- Holds motor stator and brake on the fixed axle inside a wheel hub, and leads their heat to it. Four per vehicle, 400 a year.
- Datum: outboard face of the inboard bearing's inner ring; z outboard.
- Axle 25 h6. Key 6 x 6 x 14, at 180°, centred at z 7.5, stands 2.5 proud. A circlip sits at z 15.
- The bearing's outer circlip turns round the axle, 36.5 inside, up to z 1.8. So does the motor cover, 42 inside, up to z 3.5.
- Stator: bore 94, z 5 to 25, bonded.
- Brake: 87 across, seat at z 13, bore 36, three M3 on radius 39 at 60°, 180° and 300°.
- Leads leave the axle through a slot 9 wide, up to z 14, opposite the key. The brake's lead must pass inboard.
- Torque: motor 10.8 N m and brake 10 N m, which add when both slow the wheel.
- Heat: up to 60 W. Air to 60 °C, winding to 180 °C. The axle is hollow steel of 42 W/mK, with about 50 of length to the leg and a mean section of 500 mm².

Heat decides the shape. The best way out of a sealed hub is through the axle, so stator and axle are joined by a full web, 5 thick, in 6061. Without its window it has a resistance of ln(47/19) / (2π x 167 x 0.005) = 0.17 K/W, or about 10 K at 60 W. Spokes would save a few grams and heat the winding.

The axle itself is the narrow place: 0.05 / (42 x 0.0005) = 2.4 K/W, or 143 K at 60 W. With the web at 0.2 K/W, its window counted, a winding at 180 °C in air of 60 °C sends at most 120 / 2.6 = 46 W that way. But the axle under the web would then be at 60 + 46 x 2.4 = 170 °C, and the bearings on it, with common rubber seals and grease, stand only about 110 °C. That leaves 50 / 2.4 = 21 W for the axle, with the winding near 115 °C. At least 39 W would have to leave through the hub's air, rim and cover, which no sum shows yet. So 60 W isn't proven as a lasting load in air of 60 °C, and the drive must lower the current by the winding's thermistor from 115 °C. A thicker web would hardly help.

The one window lies on the leads' side and lets the brake's lead through; a notch 9 wide in the hub lets the motor's leads out of the axle.

Bore and stator seat are turned in one chucking, which keeps the air gap even. A lip of 1.5 at the outboard end stops the stator at its place. The same end is hollowed to a cup for the brake, with a wall of 3.4.

A nose 30 across passes inside the turning circlip and bears on the bearing's inner ring.

The key sees 20.8 N m / 12.5 mm = 1,660 N. On 2.5 x 8 mm of straight flank that is 83 MPa, well within the alloy.

CAD program (FreeCAD, mm):

```python
"""Stator carrier. The stator is bonded round it up to its lip, and the brake is screwed into its cup; it is set on the axle in heat paste.
z = 45 is the brief's datum; +x points to the leads' slot, and the key lies on -x."""

import math
import FreeCAD as App
import Part
from FreeCAD import Vector

BOTH = (-1, 1)
EDGE = 0.5  # lead-in chamfers
BOND = 0.05  # glue line
BEARING_IN, BEARING_IN_Z = (25, 42, 9), 36  # 6905, locating
STATOR_BORE_R = 47
STACK = 20
STACK_Z = 50
STACK_END = STACK_Z + STACK
CARRIER_Z = BEARING_IN_Z + BEARING_IN[2]
CARRIER_NOSE_R, CARRIER_NOSE_END, CARRIER_HUB_R, CARRIER_WEB_Z, CARRIER_LIP, CLIP_Z = 15, 47.3, 19, 53, 1.5, 60
CARRIER_WINDOW, CARRIER_WINDOW_R = [(19.5, 9), (40, 16)], 4.5  # for the leads; the rest of the web leads the stator's heat to the axle
KEY = (6, 14)
HUB_KEY_DEPTH = 2.8
BRAKE_R, BRAKE_BORE_R, BRAKE_Z, BRAKE_SCREWS, BRAKE_SCREW_R = 43.5, 18, 58, 3, 39
LEAD_SLOTS = [(10, 25, 11), (44, 59, 9)]
NOTCH_Z = 49.5


def polar(r, angle):
    return r * math.cos(math.radians(angle)), r * math.sin(math.radians(angle))


def turned(profile):
    """A solid of revolution about z through (r, z)."""
    # drawn on -x, so that the seam falls in the key's slot
    points = [Vector(-r, 0, z) for r, z in profile]
    face = Part.Face(Part.makePolygon(points + points[:1]))
    return face.revolve(Vector(0, 0, 0), Vector(0, 0, 1), 360)


def spots_round(r, count, start=0):
    return [polar(r, start + 360 / count * k) for k in range(count)]


SHAFT_R = BEARING_IN[0] / 2
CARRIER_R, CARRIER_BORE_R, CARRIER_CUP_R, CARRIER_BOSS_R = STATOR_BORE_R - BOND, SHAFT_R + 0.01, BRAKE_R + 0.05, BRAKE_BORE_R - EDGE
CARRIER_END, NOTCH_W = STACK_END + CARRIER_LIP, LEAD_SLOTS[1][2]
CARRIER_OUTSIDE = [(CARRIER_NOSE_R - 0.3, CARRIER_Z), (CARRIER_NOSE_R, CARRIER_Z + 0.3), (CARRIER_NOSE_R, CARRIER_NOSE_END), (CARRIER_HUB_R, CARRIER_NOSE_END), (CARRIER_HUB_R, CARRIER_WEB_Z),
                   (CARRIER_R - EDGE, CARRIER_WEB_Z), (CARRIER_R, CARRIER_WEB_Z + EDGE), (CARRIER_R, STACK_END), (CARRIER_R + CARRIER_LIP, STACK_END), (CARRIER_R + CARRIER_LIP, CARRIER_END)]
CARRIER_CUP = [(CARRIER_CUP_R + EDGE, CARRIER_END), (CARRIER_CUP_R, CARRIER_END - EDGE), (CARRIER_CUP_R, BRAKE_Z), (CARRIER_BOSS_R, BRAKE_Z), (CARRIER_BOSS_R, CLIP_Z), (CARRIER_BORE_R, CLIP_Z)]
BRAKE_SCREW_SPOTS = spots_round(BRAKE_SCREW_R, BRAKE_SCREWS, 180)


def carrier_window():
    points = [Vector(x, s * y, CARRIER_WEB_Z) for s in BOTH for x, y in CARRIER_WINDOW[::-s]]
    face = Part.Face(Part.makePolygon(points + points[:1]))
    window = face.extrude(Vector(0, 0, BRAKE_Z - CARRIER_WEB_Z))
    corners = [e for e in window.Edges if e.BoundBox.ZLength > 1]
    return window.makeFillet(CARRIER_WINDOW_R, corners)


carrier = turned([(CARRIER_BORE_R + EDGE, CARRIER_Z), *CARRIER_OUTSIDE, *CARRIER_CUP, (CARRIER_BORE_R, CARRIER_Z + EDGE)])
carrier = carrier.cut(carrier_window())
carrier = carrier.cut(Part.makeBox(CARRIER_HUB_R + 2, NOTCH_W, CLIP_Z - NOTCH_Z, Vector(0, -NOTCH_W / 2, NOTCH_Z)))
key_depth = SHAFT_R + HUB_KEY_DEPTH
carrier = carrier.cut(Part.makeBox(key_depth, KEY[0], CLIP_Z - CARRIER_Z, Vector(-key_depth, -KEY[0] / 2, CARRIER_Z)))
for x, y in BRAKE_SCREW_SPOTS:
    carrier = carrier.cut(Part.makeCylinder(1.5, BRAKE_Z - CARRIER_WEB_Z, Vector(x, y, CARRIER_WEB_Z)))

result = carrier.removeSplitter()
Part.show(result)
```
